Inside a small guitar, a flat 3 mm back spans its widest place without support. Design the bar that stiffens it there. Datum: the middle of the bar's glue face, on the back's inner surface; the bar runs straight across the body.

- The sides' inner faces lie 160.8 mm either way from the datum.
- The linings, 5 mm thick and 12 mm high, stand against them, so their inner faces lie at 155.8 mm. They may be notched for the bar's ends, right through their thickness, 9.3 mm wide and up to 3 mm high.

The player's body can press on the back at mid-span with 50 N. The bar should add little mass, and it lives in indoor air at 40 to 60% humidity. One goes into each of 2,000 guitars a year.

Stiffness for little mass points to spruce with its grain along the bar, routed from strip. The section is 9 mm wide and 16 mm high, since height adds far more stiffness than width.

The bar is 320 mm long, which leaves 0.8 mm to the side at each end. The ends thin to tongues 3 mm high and 11 mm long. They seat about 4 mm deep in the linings, whose notches run right through but then take only 3 mm of the 12 mm height. An arc leads from each tongue to full height over 34 mm.

The stress peaks in that taper, not at mid-span. Taking the bar alone, 25 N acts 13.9 mm from the lining where the bar is 3.5 mm high: 25 x 13.9 / (9 x 3.5² / 6) = 19 MPa. Spruce bears several times that in short bending, and the glued back helps.

CAD program (OpenSCAD, mm):

```openscad
// Long back brace.

$fn = 96;

brace_end = 3;
brace_tongue = 11;
brace_run = 45;
long_back_brace = [320, 9, 16];

// A bar hanging from its glue face, tapered at both ends; its edges are left square
module brace(length, width, height) {
    half = length / 2;
    run = min(brace_run, length / 3);
    tongue = brace_tongue * run / brace_run;

    // The scoop leaves the tongue tangentially and runs down to the full height
    reach = run - tongue;
    drop = height - brace_end;
    radius = (reach * reach + drop * drop) / (2 * drop);
    sweep = 2 * atan(drop / reach);
    steps = ceil($fn / 3);

    side = concat(
        [[half, 0], [half, -brace_end]],
        [for (i = [0:steps])
            let (a = sweep * i / steps)
            [half - tongue - radius * sin(a), -brace_end - radius * (1 - cos(a))]]
    );
    mirrored = [for (i = [len(side) - 1:-1:0]) [-side[i][0], side[i][1]]];

    rotate([90, 0, 0])
        linear_extrude(height = width, center = true)
            polygon(concat(side, mirrored));
}

brace(long_back_brace[0], long_back_brace[1], long_back_brace[2]);
```
